Each end of a pool robot is closed by a recessed nose panel, in full sun and chlorinated water, above a brush roller whose top is 98 mm over the floor and below a shell edge at about 170 mm. Taken from the robot's centre, the roller reaches 221 mm out and must touch a wall before the panel does; the chassis offers four screw posts, 7.6 mm across at the tip, that end 166 mm out, at 40 mm to each side and 152 up, and at 105 mm and 144 up. A foam float, 190 by 54 mm, lies between chassis and panel and has to be kept in; it has a 13 mm hole in line with each of the inner two posts, and a pocket in its front at 68 mm to each side; a coloured trim piece, chosen late, must fasten in the recess without tools and cover the screws. The need is 60,000 a year.

The front follows an arc of 314 mm radius that reaches 215 mm out, 6 mm short of the roller, so the roller takes the bumps. ASA stands the sun, and the piece is one moulding with a 2.5 mm floor, 15 mm behind the front.

From that floor four hollow posts run back to the chassis, and their screws go in from the front, where the trim covers them. The inner two fit their posts with 0.45 mm of play and locate the panel. The outer two have 0.8 mm, because a moulding this wide varies in length.

Eight small sleeves in the floor take the trim's snap legs, so its colour can be chosen at the end of the line. The recess narrows toward its floor, so the core that forms it, the posts' wells and the sleeves draws straight out forward. The float needs no fixing: the panel's back keeps it in.

CAD program (CadQuery, mm):

```python
"""Fascia. The front one; the rear one is the same piece, turned"""

import math
import cadquery as cq

WALL = 2.5
SCREW_D = 3.5
BOSS_D = 7.6
LEG_W, LEG_T, LEG_L, LEG_BARB = 6, 1.4, 8, 0.55  # snap legs of the trims that hide screws
FASCIA_MOUTH = [(0, 131), (35, 131), (64, 130), (86, 119), (107, 110), (135, 107), (162, 108), (170, 117), (170, 140), (168, 163), (158, 171), (135, 170), (95, 167.5), (45, 165.5), (0, 165)]
FASCIA_FLOOR = [(0, 142), (35, 142), (62, 141), (85, 131), (107, 122), (130, 120), (150, 121), (158, 128), (159, 143), (158, 160), (150, 167), (130, 167), (92, 165), (45, 163.5), (0, 163)]
FASCIA_Y, FASCIA_R, FASCIA_DEPTH = 215, 314, 15
FASCIA_POSTS = [(-105, 144), (-40, 152), (40, 152), (105, 144)]
FASCIA_PLAY = (0.8, 0.45, 0.45, 0.8)  # the inner posts locate it
INSERT_LEGS = [(side * x, z, turn) for side in (-1, 1) for x, z, turn in ((68, 159, 0), (68, 145, 180), (124, 161, 0), (124, 126, 180))]  # barb up or down
FASCIA_NECK_Y = 166
END = cq.Location(cq.Plane.named("XZ"))


def lean(height, degrees):
    return abs(height) * math.tan(math.radians(degrees))


def turned(post, *profile):
    """A solid of revolution about a post's axis, from its (r, distance to the front) outline."""
    x, z = post
    return (
        cq.Workplane("XY", origin=(x, 0, z))
        .polyline([(r, -y) for r, y in profile])
        .close()
        .revolve(360, (0, 0, 0), (0, 1, 0))
    )


def rod(post, d, y0, y1, draft=0):
    """A round boss or hole, d across at y0, that narrows by its draft toward y1."""
    return turned(post, (0, y0), (d / 2, y0), (d / 2 - lean(y1 - y0, draft), y1), (0, y1))


def bore(post, d, mouth, floor, lead_in):
    """A hole with a chamfer at its mouth."""
    return turned(post, (0, mouth), (d / 2 + lead_in, mouth), (d / 2, mouth + lead_in), (d / 2, floor), (0, floor))


def leg_socket(wall, top):
    """The sleeve that a leg clicks behind, or with no wall the hole in it."""
    width = LEG_W + 0.4 + 2 * wall
    depth = LEG_T + LEG_BARB + 0.35 + 2 * wall
    bottom = 0.05 - LEG_L
    g = lean(top - bottom, 0.6)
    return (
        cq.Workplane("XY", origin=(0, -(LEG_T + LEG_BARB + 0.25) / 2, bottom))
        .rect(width, depth)
        .workplane(offset=top - bottom)
        .rect(width + 2 * g, depth + 2 * g)
        .loft(ruled=True)
    )


def mirrored(half):
    """The whole outline, from a half that begins and ends on its axis."""
    return [*half, *[(-x, z) for x, z in half[-2:0:-1]]]


def shrunk(points, by):
    """A closed outline moved inward."""
    turn = math.copysign(1, sum(a[0] * b[1] - a[1] * b[0] for a, b in zip(points, points[1:] + points[:1])))
    out = []
    for a, p, b in zip(points[-1:] + points, points, points[1:] + points[:1]):
        way = ((cq.Vector(*p) - cq.Vector(*a)).normalized() + (cq.Vector(*b) - cq.Vector(*p)).normalized()).normalized()
        out.append((p[0] - turn * by * way.y, p[1] + turn * by * way.x))
    return out


def between(a, b, share):
    return [tuple(u + (v - u) * share for u, v in zip(p, q)) for p, q in zip(a, b)]


def lofted(rings, pace):
    """A solid through closed smooth curves; the first and the last are flat."""
    run = [0]
    for a, b in zip(pace, pace[1:] + pace[:1]):
        run.append(run[-1] + math.dist(a, b))
    wires = [
        cq.Wire.assembleEdges([cq.Edge.makeSpline([cq.Vector(*p) for p in ring], periodic=True, parameters=run)])
        for ring in rings
    ]
    return cq.Workplane(obj=cq.Solid.makeLoft(wires, True))


def fascia_arc(depth):
    """All that lies behind the fascia's front by more than depth."""
    return cq.Workplane("XY", origin=(0, FASCIA_R - FASCIA_Y, 60)).circle(FASCIA_R - depth).extrude(160)


def funnel(grow=0):
    mouth, floor = mirrored(FASCIA_MOUTH), mirrored(FASCIA_FLOOR)
    rings = []
    for share in (-0.1, 1.25):
        line = shrunk(between(mouth, floor, share), -grow)
        radius = FASCIA_R - share * FASCIA_DEPTH
        rings.append([(x, FASCIA_R - FASCIA_Y - math.sqrt(radius ** 2 - x * x), z) for x, z in line])
    back = [(x, -130, z) for x, _, z in rings[1]]
    front = [(x, -240, z) for x, _, z in rings[0]]
    return lofted([back, *rings[::-1], front], mouth)


def fascia_floor_y(x):
    return math.sqrt((FASCIA_R - FASCIA_DEPTH) ** 2 - x * x) - FASCIA_R + FASCIA_Y


INSERT_PLACES = [END * cq.Location((x, z, fascia_floor_y(x)), (0, 0, turn)) for x, z, turn in INSERT_LEGS]

behind = fascia_arc(FASCIA_DEPTH + 1)
fascia = funnel(3).intersect(fascia_arc(0)).cut(fascia_arc(FASCIA_DEPTH + WALL))
for post in FASCIA_POSTS:  # hollow posts reach back to the chassis; the insert hides their screws
    fascia = fascia.union(rod(post, 12.4, FASCIA_NECK_Y - 2, 215, -0.55).intersect(behind))
sleeve = leg_socket(1.6, 3).val()
for place in INSERT_PLACES:
    fascia = fascia.union(cq.Workplane(obj=sleeve.moved(place)).intersect(behind))
fascia = fascia.cut(funnel().cut(fascia_arc(FASCIA_DEPTH)))
for post, play in zip(FASCIA_POSTS, FASCIA_PLAY):
    fascia = (
        fascia.cut(bore(post, BOSS_D + play, FASCIA_NECK_Y - 2, FASCIA_NECK_Y, 0.5))
        .cut(rod(post, SCREW_D + play, 160, 170))
        .cut(rod(post, 8, FASCIA_NECK_Y + WALL, 215, -0.55))
    )
hole = leg_socket(0, 3).val()
for place in INSERT_PLACES:
    fascia = fascia.cut(cq.Workplane(obj=hole.moved(place)))

result = fascia
```
